A moulded ABS tray is screwed to an aluminium carrier below it with four countersunk M4 screws. ABS creeps, so screws that clamp it directly would soon be loose. I want an insert at each screw that takes the clamping force past the plastic and still holds the tray down.

At each screw the tray has a round boss, 12.5 mm across. From the boss's foot, which stands on the carrier, to the tray's upper face it is 11.5 mm; the top 3.5 of this is the floor itself. The hole through it is yours to define. Parcels slide over the floor, so nothing may stand proud. The screw's head is 9 mm across with a 90 degree cone.

Each screw pulls with up to 2 kN. When the tray tips a heavy parcel, the boss lifts against the insert with up to 120 N. Floors are wiped with wet cloths. 12,000 a year.

The insert has two jobs: a strut for the screw and a hook for the tray. Both fit in one flanged sleeve, turned from 303 stainless bar, which cuts well and stands wet cleaning.

The sleeve is 11.5 long, exactly floor plus boss, so it bottoms on the carrier while its top lies flush. The shank is 7 across with a 4.2 bore. Its chamfered end still has about 15.6 mm² on the carrier: 2,000 / 15.6 = 128 MPa, which steel and aluminium both bear.

The flange, 11 across and 1.8 thick, lies in a recess of the floor and stays inside the boss. Under it, 57 mm² press on the ABS, so 120 N give about 2 MPa, low enough for a plastic that creeps.

The screw's cone is cut into the sleeve itself, 2.4 deep. It passes through the flange into the shank, where 0.8 mm of wall remains beside it.

CAD program (CadQuery, mm):

```python
"""Tray sleeve. The screw's cone seats in it, so that the preload goes to the carrier; its flange lies flush in the floor and holds the boss down."""

import cadquery as cq

TRAY_WALL = 3.5
RIB_H = 8
TRAY_SLEEVE, SLEEVE_BORE, SLEEVE_FLANGE, SLEEVE_FLANGE_T = 7, 4.2, 11, 1.8
SUNK = 2.24  # head of an ISO 10642 screw, in diameters

SLEEVE_L = RIB_H + TRAY_WALL

result = (
    cq.Workplane("XY")
    .circle(TRAY_SLEEVE / 2)
    .extrude(SLEEVE_L)
    .faces(">Z")
    .workplane()
    .circle(SLEEVE_FLANGE / 2)
    .extrude(-SLEEVE_FLANGE_T)
    .faces(">Z")
    .workplane()
    .cskHole(SLEEVE_BORE, SUNK * 4, 90)
    .faces("<Z")
    .edges(cq.selectors.RadiusNthSelector(-1))
    .chamfer(0.3)
    .faces("<Z")
    .edges(cq.selectors.RadiusNthSelector(0))
    .chamfer(0.2)
)
```
